Design the chamber wall of a small vane motor. Datums: its front end, and the rotor's axis, shared with the 37 H6 housing bore that it slides into.

- Rotor: 25.3 mm, chamber 36 mm long, 12,000 rpm, clockwise from behind. Its laminate vanes may stand out 2.7 mm. Leave 0.05 mm at the closest line; angles count from there in running direction.
- Rear plate: feeds 6 bar air through a slot 4 mm wide at 13.7 mm radius, its round ends centred at 30 and 82 degrees. It takes exhaust through three gaps outside 16.8 mm radius, 80 degrees wide there and, with their round ends, 99 at the rim, centred at 0, 120 and 240.
- Pins, 2 mm, at 0 degrees: front at 16.2 mm radius, 2.8 mm long; rear at 14.7 mm, 7.2 mm long.

Exhaust openings: at least 90 mm². Clamping force is 2 kN endways. The air is oiled. It must not go in back to front. Quantity: 1,000 a year.

The bore follows from two distances. The wall must lie 12.65 + 0.05 = 12.7 mm from the rotor's axis at the closest line and about 15.3 mm opposite. That gives a 28 mm bore set 1.3 mm off the axis.

Cast iron GJL-300 holds oil and wears well under sliding vanes. The piece is turned from continuously cast bar and bored off centre; rim and ends are ground, then the bore is ground from them and honed.

Between two flanges the outside drops to 33.4 mm, and that channel gathers the exhaust. An inlet pocket, 12 mm deep, continues the plate's slot. The wall outside it is 1.0 mm thick: 0.6 x 15.7 / 1.0 = 9 MPa. Only 0.8 mm is left on either side of the rear pin's hole; 6 bar would bend that wall across the 2.4 mm hole with 0.75 x 0.6 x (2.4 / 0.8)² = 4 MPa. Eight 4.5 mm holes and one 3 mm vent give 134 mm² of exhaust. The first opens at about 220 degrees; the vent, at 320, empties what is left. Three recesses in the rear flange match the plate's gaps.

Both pin holes lie in the thick wall, at unlike radii, so it fits one way only.

The part in FreeCAD (millimetres):

```python
"""Cylinder. z runs rearward from its front end; the rotor runs toward the negative angles."""

from math import cos, radians, sin, tan

import FreeCAD as App
import Part
from FreeCAD import Vector

PILOT = 0.015  # the flanges' clearance in the housing bore, on the diameter
DRILL_POINT = radians(118 / 2)
PIN_L = 10
BODY_D = 41
MOTOR_D = 37
CYLINDER_BORE = 28
CYLINDER_L = 36
OFFSET = 1.3
FLANGE_D, FLANGE_L, CYLINDER_WAIST = MOTOR_D - PILOT, 3.5, 33.4
INLET_FROM, INLET_TO = -30, -82
INLET_POCKET = (13.7, INLET_FROM, INLET_TO, 4)
RECESSES, RECESS = 3, (20.8, 40, -40, 8)  # exhaust ways past the rear flange
POCKET_DEPTH = 12
EXHAUST_HOLES = [(4.5, angle, z) for angle, row in ((-230, (10, 18, 26)), (-260, (14, 22)), (-290, (10, 18, 26)))
                 for z in row] + [(3, -320, 18)]  # diameter, angle, z; the last is the vent
FRONT_PIN_R, REAR_PIN_R = 16.2, 14.7  # unlike, so that the cylinder fits one way round only
PIN_SEAT, PIN_CLEAR = 2.8, 2.4  # a pin's shorter seat, and the hole that its free end slips into
FRONT_PIN_HOLE = (PIN_CLEAR, PIN_SEAT + 0.5)
REAR_PIN_HOLE = (PIN_CLEAR, PIN_L - PIN_SEAT + 0.5)
CYLINDER_GROOVE = (CYLINDER_WAIST, 4.5, CYLINDER_L - 3)


def polar(radius, angle, z=0):
    return Vector(radius * cos(radians(angle)), radius * sin(radians(angle)), z)


def groove(root, start, end, open_to=BODY_D + 1):
    base = Vector(0, 0, start)
    return Part.makeCylinder(open_to / 2, end - start, base).cut(Part.makeCylinder(root / 2, end - start, base))


def drill(origin, direction, d, depth):
    """A blind hole along the direction, with its 118 degree point."""
    point = Part.makeCone(d / 2, 0, d / 2 / tan(DRILL_POINT), origin + direction * depth, direction)
    return Part.makeCylinder(d / 2, depth, origin, direction).fuse(point)


def arc_slot(radius, start, end, width):
    inner, outer, middle = radius - width / 2, radius + width / 2, (start + end) / 2
    turn = 90 if end > start else -90
    start_tip = polar(radius, start) + polar(width / 2, start - turn)
    end_tip = polar(radius, end) + polar(width / 2, end + turn)
    arcs = [
        Part.Arc(polar(outer, start), polar(outer, middle), polar(outer, end)),
        Part.Arc(polar(outer, end), end_tip, polar(inner, end)),
        Part.Arc(polar(inner, end), polar(inner, middle), polar(inner, start)),
        Part.Arc(polar(inner, start), start_tip, polar(outer, start)),
    ]
    return Part.Face(Part.Wire([arc.toShape() for arc in arcs]))


def recesses(slot, start, length):
    recess = arc_slot(*slot).translated(Vector(0, 0, start)).extrude(Vector(0, 0, length))
    return [recess.rotated(Vector(0, 0, 0), Vector(0, 0, 1), k * 360 / RECESSES) for k in range(RECESSES)]


cylinder = Part.makeCylinder(FLANGE_D / 2, CYLINDER_L)
cylinder = cylinder.makeChamfer(0.3, [e for e in cylinder.Edges if isinstance(e.Curve, Part.Circle)])
cylinder = cylinder.cut(groove(*CYLINDER_GROOVE))  # gathers the exhaust
cylinder = cylinder.cut(Part.makeCylinder(CYLINDER_BORE / 2, CYLINDER_L + 2, Vector(-OFFSET, 0, -1)))
inlet = arc_slot(*INLET_POCKET).translated(Vector(0, 0, CYLINDER_L))
cylinder = cylinder.cut(inlet.extrude(Vector(0, 0, -POCKET_DEPTH)))
for recess in recesses(RECESS, CYLINDER_GROOVE[2], FLANGE_L):
    cylinder = cylinder.cut(recess)
for d, angle, z in EXHAUST_HOLES:
    cylinder = cylinder.cut(drill(polar(MOTOR_D / 2, angle, z), polar(-1, angle), d, MOTOR_D / 4))
cylinder = cylinder.cut(drill(Vector(FRONT_PIN_R, 0, 0), Vector(0, 0, 1), *FRONT_PIN_HOLE))
cylinder = cylinder.cut(drill(Vector(REAR_PIN_R, 0, CYLINDER_L), Vector(0, 0, -1), *REAR_PIN_HOLE))

result = cylinder.removeSplitter()
Part.show(result)
```
